- Encloses the encoder at a lathe spindle's tail and carries the brake's caliper.
- Datum: the bearing housing's rear face and the spindle axis. Angles run from the top, anticlockwise seen from the rear.
- Housing: 198 across, pilot 162 x 2, six M5 threads on 183, the first at the top, two 8 mm dowels on 180 at 45 and 225 degrees.
- Inside: encoder parts out to radius 78, ending 24 behind the datum.
- A 100 hub turns through the middle. The brake disc's face is 41 behind the datum; the caliper needs 10 of that.
- Caliper, middle at -120 degrees: two shoulder screws, 10 with M8 thread, at radius 91, 34 degrees to each side; two anchors at radius 91, 82 degrees to each side, each with two M8 screws 14 apart along the circle.
- Brake: up to 370 N m and 5.2 kN of side force, through the anchors.
- An M16 x 1.5 signal socket enters at -20 degrees. Coolant splash; 400 a year.

The cover is also the brake's foundation, so its rim is heavy: 198 outside and 162 inside leave 18 of steel, enough for the M8 threads and the shoulder screws' seats. The end wall carries little and is 6 thick. I turn it from C45 hollow bar and drill it in a jig.

The M5 screws only hold it on. The brake's load goes through the two dowels: 370 N m on a 180 circle is 2.1 kN each, and the side force adds up to 2.6 kN, at most 93 MPa. Their holes are sized together with the housing's, which removes play.

The cover is 31 long, which leaves the caliper its 10 before the disc. The hub passes through a 101 hole, with a drip groove in it to stop fluid creeping in. A 4 mm hole near the bottom drains the room. The socket sits on a flat, spot-faced seat in the rim.

CAD program (CadQuery, mm):

```python
"""Rear cover. z = 0 is the bearing housing's rear face; z points to the rear and x to the top.

Stations (_X) are counted along the spindle, where that face stands at 346.
"""

import math

import cadquery as cq

EDGE = 1
PITCH = {4: 0.7, 5: 0.8, 6: 1, 8: 1.25, 10: 1.5, 12: 1.75}
CLEARANCE = {4: 4.5, 5: 5.5, 6: 6.6, 8: 9, 14: 16}
HEAD = {4: 7, 5: 8.5, 6: 10, 8: 13}
WEEP_D = 4
SEAL_GAP = 0.5
REAR_D, REAR_END_X = 198, 377
REAR_LAND_D = 100
COVER_X = 346
COVER_BORE = 162
COVER_T = 6
COVER_SCREWS = (183, 6, 0)
COVER_DOWELS = (180, 2, 45)
DOWEL_D = 8
WEEP_X, WEEP_ANGLE = 364, 172  # drains the encoder's room, beside the lowest cover screw
DRIP_D = 105
DRIP_W = 2
SMALL_SINK = 5.5  # counterbores of the M5 screws
READER_ANGLE = 70
SOCKET_X, SOCKET_ANGLE, SOCKET_SEAT_R, SOCKET_SEAT_D = 358.5, READER_ANGLE - 90, 98, 22  # its plug passes over the motor's terminal box, beside the spindle
SOCKET_THREAD = 16
CALIPER_ANGLE = -120
GUIDES = [(75.5, -51), (75.5, 51)]
GUIDE_D = 10
GUIDE_SUNK = 11
GUIDE_THREAD = 8
GUIDE_THREAD_L = 13
GUIDE_DEPTH = GUIDE_SUNK + GUIDE_THREAD_L + 2
ANCHOR_R, ANCHOR_ANGLE = 91, 82  # an anchor's place beside the caliper's middle
ANCHOR_THREAD = 8
ANCHOR_THREAD_L = 13
ANCHOR_PITCH = 14


def section(zero, *corners):
    """Half section of a round piece, from corners given as (diameter, station)."""
    return cq.Workplane("XZ").polyline([(d / 2, x - zero) for d, x in corners]).close()


def turned(profile):
    """The round piece of a half section."""
    return profile.revolve(360, (0, 0, 0), (0, 1, 0))


def band(inner, outer, z, width):
    """Half section of a groove or ring that is centred on z."""
    return section(-z, (inner, -width / 2), (outer, -width / 2), (outer, width / 2), (inner, width / 2))


def tapped(d, depth):
    """A blind thread below z = 0; the core hole runs three pitches further."""
    core, end = round(d - PITCH[d], 1), depth + 3 * PITCH[d]
    return turned(section(0, (0, 0), (d, 0), (d, -depth), (core, -depth), (core, -end), (0, -end - 0.3 * core)))


def radial(angle, radius, z):
    """A workplane on a round face, looking outward."""
    x, y = math.cos(math.radians(angle)), math.sin(math.radians(angle))
    return cq.Workplane(cq.Plane(origin=(radius * x, radius * y, z), xDir=(0, 0, -1), normal=(x, y, 0)))


zero, throat, floor = COVER_X, REAR_LAND_D + 2 * SEAL_GAP, REAR_END_X - COVER_T
through = (REAR_D - COVER_BORE) / 2 + 2
rear = cq.Workplane("XY", origin=(0, 0, REAR_END_X - zero))
caliper = rear.transformed(rotate=(0, 0, CALIPER_ANGLE))

cover = turned(section(zero, (COVER_BORE, zero), (REAR_D, zero), (REAR_D, REAR_END_X - EDGE / 2), (REAR_D - EDGE, REAR_END_X),
                       (throat, REAR_END_X), (throat, floor), (COVER_BORE, floor)))
cover = cover.cut(turned(band(REAR_LAND_D, DRIP_D, floor + COVER_T / 2 - zero, DRIP_W)))  # drip groove

circle, count, first = COVER_SCREWS
cover = (
    cover.copyWorkplane(rear)
    .polarArray(circle / 2, first, 360, count)
    .cboreHole(CLEARANCE[5], HEAD[5] + 1, SMALL_SINK)
)

# guides of the caliper
cover = (
    cover.copyWorkplane(caliper)
    .pushPoints(GUIDES)
    .hole(round(GUIDE_THREAD - PITCH[GUIDE_THREAD], 1))
)
cover = (
    cover.copyWorkplane(caliper)
    .pushPoints(GUIDES)
    .cboreHole(GUIDE_THREAD, GUIDE_D, GUIDE_SUNK, GUIDE_DEPTH)
)

# anchor screws, on both sides of the caliper
anchor_screw = tapped(ANCHOR_THREAD, ANCHOR_THREAD_L)
for angle in (ANCHOR_ANGLE, -ANCHOR_ANGLE):
    for side in (-1, 1):
        cover = cover.cut(
            anchor_screw.translate((ANCHOR_R, side * ANCHOR_PITCH / 2, REAR_END_X - zero))
            .rotate((0, 0, 0), (0, 0, 1), CALIPER_ANGLE + angle)
        )

circle, count, first = COVER_DOWELS
cover = cover.copyWorkplane(rear).polarArray(circle / 2, first, 360, count).hole(DOWEL_D)

# socket and its seat
socket = radial(SOCKET_ANGLE, SOCKET_SEAT_R, SOCKET_X - zero)
cover = cover.cut(socket.circle(SOCKET_SEAT_D / 2).extrude(2))
socket = radial(SOCKET_ANGLE, SOCKET_SEAT_R, SOCKET_X - zero)
cover = cover.cut(socket.circle(SOCKET_THREAD / 2).extrude(-through))

# weep hole
cover = cover.cut(radial(WEEP_ANGLE, REAR_D / 2, WEEP_X - zero).circle(WEEP_D / 2).extrude(-through))

result = cover
```
